The suction fan of a robot vacuum needs a housing that holds its motor and leads the air to the rear. From the fan axis, with z from the floor and y rearward, the impeller is 62 mm across, its plate's underside lies at z = 17.8, and a hollow hat in its middle, 31.2 mm wide inside, rises to z = 29. The impeller's hub, 5.2 mm across, hangs inside the hat down to z = 27. The motor is 24.4 mm across and 12.3 mm long, with its face at z = 24.8, a 6 mm boss and M2 holes at x = ±8.5. A cover closes the top at z = 29; its four 7.4 mm legs reach down to z = 15.6 over base bosses, 4.8 mm across and ending at z = 14, at (28.5, −35), (−34.5, −31.5), (−41, 34) and (31, 27). Air leaves downward into a 38 mm wide pocket behind y = 60, topped at z = 15. The fan turns clockwise from above at 8,000 rpm and makes 400 Pa; 200,000 a year.

Height is short, so the motor stands inside the impeller's hat. A cup rises from the housing's floor over the motor, and two screws hold the motor from above through its 1.6 mm top. The cup clears the hat's side by about 1.5 mm. Its top, at z = 26.4, is open under the hub, which clears the motor's 1.2 mm high boss by 1 mm.

Round the impeller the wall is a spiral of two arcs. Its gap grows clockwise from 6 mm at +x to 12 mm at −x, so the air can collect on its way to the duct. The duct's floor opens into the exhaust pocket.

Four hollow legs, 10.4 mm across, socket over the base bosses. The cover's legs stand inside them, so one screw at each place clamps cover, housing and base together.

ABS at 1.6 mm is ample for 400 Pa. Scroll, cup and legs all draw vertically, and the mould parts at the flange without side cores.

The part in build123d (millimetres):

```python
"""Fan housing."""

import math
from build123d import *

WALL, THIN, RIB = 2, 1.6, 1.2  # outer walls, inner housings, ribs
DRAFT, FINE = 1, 0.6  # degrees on walls and bosses, and on ribs and bores
LEAD_IN = 0.3
BOSS_D = 4.8
SCREW_HOLE = 2.5
BOSS_H, LEG_D, LEG_SOCKET, LEG_PLAY = 6, 7.4, 1.5, 0.15  # the inner housings stand on hollow legs, whose sockets fit over short bosses of the base
BASE_Z = 6
FLOOR_Z = BASE_Z + WALL
FOOT_Z = FLOOR_Z + BOSS_H
FAN_MOTOR = dict(d=24.4, flats=24.4, body=12.3, cap=2.5, tabs=2.5, shaft=8, boss=6, boss_h=1.2, screws=(-8.5, 8.5))  # size 300
MOTOR_SCREW = (2, 4)
FAN_AT = (0, 48)
SCROLL_Z, SCROLL_TOP, FAN_MOTOR_Z = 15, 29, 24.8
SCROLL_R, SCROLL_GROWTH, DUCT_W, DUCT_Y, DUCT_END_R = 37, 3, 38, 108, 119.8
FAN_SCREWS, FAN_LEG_D = [(28.5, -35), (-34.5, -31.5), (-41, 34), (31, 27)], 10.4  # the cover's legs stand in the housing's


def polar(radius, angle):
    return radius * math.cos(math.radians(angle)), radius * math.sin(math.radians(angle))


def lean(height, angle=DRAFT):
    """What a drafted wall moves sideways over that height."""
    return abs(height) * math.tan(math.radians(angle))


def shifted(points, by):
    return [(x + by[0], y + by[1]) for x, y in points]


def outline(points):
    """A closed polygon; a third number rounds that corner."""
    with BuildSketch() as sketch:
        Polygon(*[p[:2] for p in points], align=None)
        for x, y, *radius in points:
            if radius:
                fillet(sketch.vertices().sort_by_distance((x, y, 0))[0], radius[0])
    return sketch.sketch


def grown(profile, amount):
    if not amount:
        return profile
    with BuildSketch() as sketch:
        add(profile)
        offset(amount=amount)
    return sketch.sketch


def prism(profile, z0, z1, draft=DRAFT):
    """The profile lies at z0 and is drawn up or down to z1, narrowing by the draft."""
    with BuildPart() as part:
        extrude(profile, abs(z1 - z0) if draft else z1 - z0, dir=(0, 0, 1), taper=draft)
    return Pos(0, 0, z0) * (part.part if part.part.center().Z * (z1 - z0) > 0 else part.part.mirror(Plane.XY))


def spun(points, arc=360):
    """A section (radius, height) turned about z."""
    with BuildPart() as part:
        revolve(Plane.XZ * outline(points), Axis.Z, arc)
    return part.part


def cone(d, z0, z1, draft=FINE):
    """Diameter d at z0, narrowing toward z1."""
    return spun([(0, z0), (d / 2, z0), (d / 2 - lean(z1 - z0, draft), z1), (0, z1)])


def post(d, z0, z1, draft=DRAFT):
    """Rooted at z0, with diameter d at its free end z1."""
    return cone(d + 2 * lean(z1 - z0, draft), z0, z1, draft)


def bore(d, z0, z1, draft=0, lead=LEAD_IN):
    """A hole with a lead-in at its mouth z0."""
    inward = math.copysign(lead, z1 - z0)
    return spun([(0, z0), (d / 2 + lead, z0), (d / 2, z0 + inward), (d / 2 - lean(z1 - z0, draft), z1), (0, z1)])


def leg_hollows(seat, top, room=LEG_D - 2 * RIB):
    """In a leg that stands on a boss: the well of its screw, the screw's hole, and the socket."""
    return [post(room, top, seat + THIN), cone(SCREW_HOLE, seat, seat + THIN, 0), bore(BOSS_D + LEG_PLAY + 2 * lean(LEG_SOCKET), seat - LEG_SOCKET, seat, DRAFT)]


def at_each(points, shape):
    return [Pos(x, y) * shape for x, y in points]


FAN_EAR_Z = SCROLL_TOP - THIN


def lugs(points, d, toward):
    """Round lugs at the points, each drawn back into the outline that carries it."""
    with BuildSketch() as sketch:
        add(toward)
        edge = toward.face().outer_wire()
        for point in points:
            foot = edge.closest_points(Vector(point))[0]
            with Locations((Vector(point) + foot) / 2):
                SlotCenterToCenter((Vector(point) - foot).length, d, rotation=math.degrees(math.atan2(point[1] - foot.Y, point[0] - foot.X)))
    return sketch.sketch


def scroll_outline(grow=0):
    """A spiral of two arcs that widens clockwise from its tongue, and a duct to the rear vents."""
    g, half = SCROLL_GROWTH, DUCT_W / 2
    tongue = shifted([polar(SCROLL_R, 108)], (0, -g))[0]
    leave = shifted([polar(SCROLL_R + 2 * g, 158)], (0, g))[0]
    duct_y, end_y = DUCT_Y - FAN_AT[1], math.sqrt(DUCT_END_R**2 - half**2) - FAN_AT[1]
    with BuildSketch() as sketch:
        with BuildLine():
            ThreePointArc(tongue, (SCROLL_R, -g), (0, -SCROLL_R - g))
            ThreePointArc((0, -SCROLL_R - g), (-SCROLL_R - 2 * g, g), leave)
            Line(leave, (-half, end_y))
            ThreePointArc((-half, end_y), (0, DUCT_END_R - FAN_AT[1]), (half, end_y))
            Polyline((half, end_y), (half, duct_y - 4), (tongue[0], tongue[1] + 6), tongue)
        make_face()
        for corner in (tongue, (tongue[0], tongue[1] + 6), (-half, end_y), (half, end_y), (half, duct_y - 4)):
            fillet(sketch.vertices().sort_by_distance((*corner, 0))[0], 2.2)
    return grown(sketch.sketch, grow)


def scroll_flange():
    return lugs(FAN_SCREWS, FAN_LEG_D + 1, scroll_outline(THIN))


floor, m = SCROLL_Z + THIN, FAN_MOTOR
with BuildPart() as housing:
    add(prism(scroll_flange(), FAN_EAR_Z, SCROLL_TOP, 0))
    add(prism(scroll_outline(THIN), FAN_EAR_Z, SCROLL_Z))
    add(at_each(FAN_SCREWS, post(FAN_LEG_D, FAN_EAR_Z, FOOT_Z - LEG_SOCKET)))
    add(prism(scroll_outline(), SCROLL_TOP, floor), mode=Mode.SUBTRACT)
    add(spun([(0, floor), (m["d"] / 2 + 2, floor), (m["d"] / 2 + 1.8, FAN_MOTOR_Z + THIN, 1.5), (0, FAN_MOTOR_Z + THIN)]))  # cup over the motor
    add(bore(m["d"] + 0.7, SCROLL_Z, FAN_MOTOR_Z, DRAFT), mode=Mode.SUBTRACT)
    add([cone(m["boss"] + 0.1, FAN_MOTOR_Z, FAN_MOTOR_Z + THIN, 0), *at_each([(x, 0) for x in m["screws"]], cone(MOTOR_SCREW[0] + 0.3, FAN_MOTOR_Z, FAN_MOTOR_Z + THIN, 0))], mode=Mode.SUBTRACT)
    add(prism(outline([(x, y - FAN_AT[1], 1) for x, y in ((-DUCT_W / 2 - 0.5, DUCT_Y + 0.5), (DUCT_W / 2 - 0.7, DUCT_Y + 0.5), (DUCT_W / 2 - 0.7, DUCT_END_R - 2.2), (-DUCT_W / 2 + 2, DUCT_END_R - 2.2))]), SCROLL_Z, floor, 0), mode=Mode.SUBTRACT)  # outlet
    with Locations(*FAN_SCREWS):
        add(leg_hollows(FOOT_Z, SCROLL_TOP, LEG_D + LEG_PLAY), mode=Mode.SUBTRACT)

result = housing.part
```
